Behind a robot's wrist reducer, a belt pulls sideways on the input shaft. The reducer has no bearing there, so this part must hold one.

- Datum: the rear face of the reducer's flange, rearward positive. The flange is 70 mm across; a spigot of 54 mm stands out to +5 mm.
- Twelve M3 screws on a 64 mm circle fix the reducer from this side and may pass through the part. Their heads are 5.5 mm across.
- Bearing 10 × 19 × 5 mm, on the reducer's axis, between +6 and +11 mm. It must be held against moving rearward.
- A pulley turns behind: its boss, 12 mm across, touches the bearing's inner ring. Round the boss it leaves free a ring out to 24.5 mm across, as far as +13.5 mm. Outside that ring it begins at +8.75 mm.
- Belt pull about 170 N at +14 mm; the shaft's other bearing is centred at -27.5 mm. 3700 rpm.
- 300 a year.

Belt pull and overhang put 170 N × 41.5 / 36 = 196 N on this bearing. That is light work for aluminium; what counts is that the seat runs true to the reducer. Both seats, 54 mm for the spigot and 19 mm for the bearing, open toward the reducer, so a lathe bores them in one clamping.

The bearing is pressed in with 0.02 mm of interference against a lip of 1.5 mm, whose 17 mm hole lets the pulley's boss through. Round it a nose of 23 mm reaches into the pulley's free ring, with 2 mm of wall.

The reducer's own twelve screws hold the cap through a flange 4 mm thick, so it needs none of its own. Inside the circle of heads the body is 58 mm across and 8 mm high, which just clears them and stays 0.75 mm from the pulley. Behind the spigot 2.7 mm of metal is left.

The part in build123d (millimetres):

```python
"""Bearing cap."""

import math
from functools import cache
from typing import NamedTuple
from build123d import *

LEAD_IN = 0.5  # chamfer of bores and spigots
TIGHT = 0.02
BEND_SEAT = 48
SHAFT_BEARING = (10, 19, 5)
BEND_CAP_FLANGE, BEND_CAP_D, BEND_CAP_T, BEND_CAP_NOSE_D, BEND_CAP_SEAT, BEND_CAP_LIP = 4, 58, 8, 23, 11, 1.5


class Wave(NamedTuple):
    name: str
    od: float
    flange: float
    body: float
    back: float
    nose: float
    out: float
    hub: float
    case_pcd: float
    case_n: int
    out_pcd: float
    out_n: int
    grams: int


WAVE_BEND = Wave("strain wave reducer, flat unit 20, 100 to 1, 28 N m, crossed roller bearing", 70, 6, 56, 11, 10, 19, 45, 64, 12, 34, 8, 500)
BEND_SPIGOT_D = 54
METRIC = {3: (0.5, 2.5, 3.4, 6.5), 4: (0.7, 3.3, 4.5, 8), 5: (0.8, 4.2, 5.5, 10), 6: (1, 5, 6.6, 11), 8: (1.25, 6.8, 9, 15), 10: (1.5, 8.5, 11, 18)}
DRILL_POINT = 140


def sin(angle):
    return math.sin(math.radians(angle))


def cos(angle):
    return math.cos(math.radians(angle))


def tan(angle):
    return math.tan(math.radians(angle))


X, Y, Z = Vector(1, 0, 0), Vector(0, 1, 0), Vector(0, 0, 1)


def frame(origin, way, across=None):
    """A place whose z points along way."""
    return Plane(origin, x_dir=across or (Z if abs(Vector(way).X) > 0.99 else X), z_dir=way).location


def outline(points, plane=Plane.XZ, radius=0):
    """A polygon as a sketch; for a round piece the points are (r, z)."""
    with BuildSketch(plane) as sketch:
        with BuildLine():
            Polyline(*points, close=True)
        make_face()
        if radius:
            fillet(sketch.vertices(), radius)
    return sketch.sketch


def ring(pcd, count, start=0, z=0, way=Z):
    """Places on a bolt circle."""
    return [frame((pcd / 2 * cos(start + 360 * k / count), pcd / 2 * sin(start + 360 * k / count), z), way) for k in range(count)]


class Bolts(NamedTuple):
    """A set of screws. Each place lies where the thread begins, with z toward the head, which bears at grip."""

    size: int
    length: float
    grip: float
    places: list
    norm: str = "ISO4762"

    def moved(self, place):
        return self._replace(places=[place * p for p in self.places])

    def seen_from(self, place):
        return self.moved(place.inverse())

    @property
    def heads(self):
        return [p * Pos(0, 0, self.grip) for p in self.places]

    @property
    def tap_depth(self):
        return math.ceil(self.length - self.grip + 1.5 * METRIC[self.size][0] + 0.2)

    @property
    def drill_depth(self):
        return self.tap_depth + math.ceil(2.5 * METRIC[self.size][0])


@cache
def turned(*points):
    with BuildPart() as solid:
        revolve(outline(points), Axis.Z)
    return solid.part


def cut(places, *points):
    """A round recess of that (r, z) section at each place."""
    with Locations(*places):
        add(turned(*points), mode=Mode.SUBTRACT)


def drill(places, d, depth, above=0, point=False):
    cut(places, (0, above), (d / 2, above), (d / 2, -depth), (0, -depth - point * d / 2 / tan(DRILL_POINT / 2)))


def clearance(bolts, sink=0):
    """Through holes for the screws; sink: how far the counterbores reach above the heads' seats."""
    drill(bolts.heads, METRIC[bolts.size][2], bolts.grip + 0.01)
    if sink:
        drill(bolts.heads, METRIC[bolts.size][3], 0, sink)


BEND_UNIT = frame((0, -BEND_SEAT, 0), Y)
BEND_CAP = BEND_UNIT * frame((0, 0, -WAVE_BEND.flange), -Z)


def wave_case_bolts(unit):
    if unit is WAVE_BEND:  # from behind, through the bearing cap
        return Bolts(3, 20, unit.flange + BEND_CAP_FLANGE, ring(unit.case_pcd, unit.case_n, way=-Z))
    return Bolts(3, {7: 12, 8: 16}[unit.flange], unit.flange, ring(unit.case_pcd, unit.case_n))


def bearing_cap_section():
    """It is centred on the reducer's back; the outer bearing is pressed in against its lip."""
    nose, body, flange, pilot, seat = BEND_CAP_NOSE_D / 2, BEND_CAP_D / 2, WAVE_BEND.od / 2, BEND_SPIGOT_D / 2, (SHAFT_BEARING[1] - TIGHT) / 2
    end, floor = BEND_CAP_SEAT + BEND_CAP_LIP, WAVE_BEND.back - WAVE_BEND.flange + 0.3
    outside = [(nose, end), (nose, BEND_CAP_T), (body, BEND_CAP_T), (body, BEND_CAP_FLANGE), (flange, BEND_CAP_FLANGE), (flange, 0)]
    return outside, [(seat - 1, end), (seat - 1, BEND_CAP_SEAT), (seat, BEND_CAP_SEAT), (seat, floor + LEAD_IN), (seat + LEAD_IN, floor), (pilot, floor), (pilot, LEAD_IN), (pilot + LEAD_IN, 0)]


BEND_CAP_BOLTS = wave_case_bolts(WAVE_BEND).moved(BEND_UNIT).seen_from(BEND_CAP)

outside, inside = bearing_cap_section()
with BuildPart() as cap:
    revolve(outline(outside + inside[::-1]), Axis.Z)
    clearance(BEND_CAP_BOLTS)

result = cap.part
```
